- One of these crosses each corner of a square cabinet frame, just under its deck, and holds up the ring that carries a turntable's drive.
- Datum: the table's vertical axis and the deck's underside.
- Rails: two meet at each corner. Their inner faces are 400 mm from the axis and 100 mm deep.
- Ring: has a flat square to the corner's diagonal, 350 mm from the axis, reaching 25 mm down. It is welded to this part.
- The deck is welded on top.
- Load: 3.1 kN downwards at mid-length, from an off-centre payload.
- All joints are welded shut, and the frame is then heated to 600 C.
- 40 a year.

The piece is a short beam between two rails, with a flat side for the ring and a flat top for the deck. Square tube gives both from stock and needs only two saw cuts and a drilled vent.

A 60 x 60 x 4 mm tube in S235 is used, with its centreline 380 mm from the axis, so its inner side meets the ring's flat at 350 mm. The centreline is 371 mm long, and both ends are mitred at 45 degrees to lie flat on the rails.

Taken as a beam on two supports, the bending moment is 3,100 x 371 / 4 = 288,000 N mm. At the weakest section, through the vent, that gives about 22 MPa, so stiffness and weld access matter more than strength.

Welding closes both ends. An 8 mm hole in the middle of the lower wall lets the gas out during welding and in the furnace.

CAD program (CadQuery, mm):

```python
"""Corner brace.

The origin is the middle of the tube's centreline, 380 mm from the table's axis and 30 mm below the deck's underside.
X runs along the tube, +Y points out to the frame's corner, and +Z points up.
"""

import math
import cadquery as cq

BODY = 1000  # width and depth
TUBE = 100  # square tube, EN 10219
BRACE_WALL = 4
BRACE_R = 2 * BRACE_WALL
SPAN = BODY - 2 * TUBE
VENT_D = 8  # lets the welding gas out of each closed tube
BRACE, BRACE_AT, BRACE_MITRE = 60, 380, 45  # tube across each corner under the deck, and its distance from the axis
BRACE_L = 2 * (SPAN / 2 * math.sqrt(2) - BRACE_AT)


def square_tube(size, wall, radius, length):
    outer = cq.Workplane("XY").box(length, size, size).edges("|X").fillet(radius)
    inner = cq.Workplane("XY").box(length, size - 2 * wall, size - 2 * wall).edges("|X").fillet(radius - wall)
    return outer.cut(inner)


run = BRACE * math.tan(math.radians(BRACE_MITRE))
mitred = (
    cq.Workplane("XY")
    .polyline([
        (-BRACE_L / 2 - run, -BRACE),
        (BRACE_L / 2 + run, -BRACE),
        (BRACE_L / 2 - run, BRACE),
        (-BRACE_L / 2 + run, BRACE),
    ])
    .close()
    .extrude(BRACE, both=True)
)
vent = cq.Workplane("XY", origin=(0, 0, -BRACE / 2)).circle(VENT_D / 2).extrude(2 * BRACE_WALL)

brace = square_tube(BRACE, BRACE_WALL, BRACE_R, BRACE_L + 2 * BRACE).intersect(mitred).cut(vent)

result = brace
```
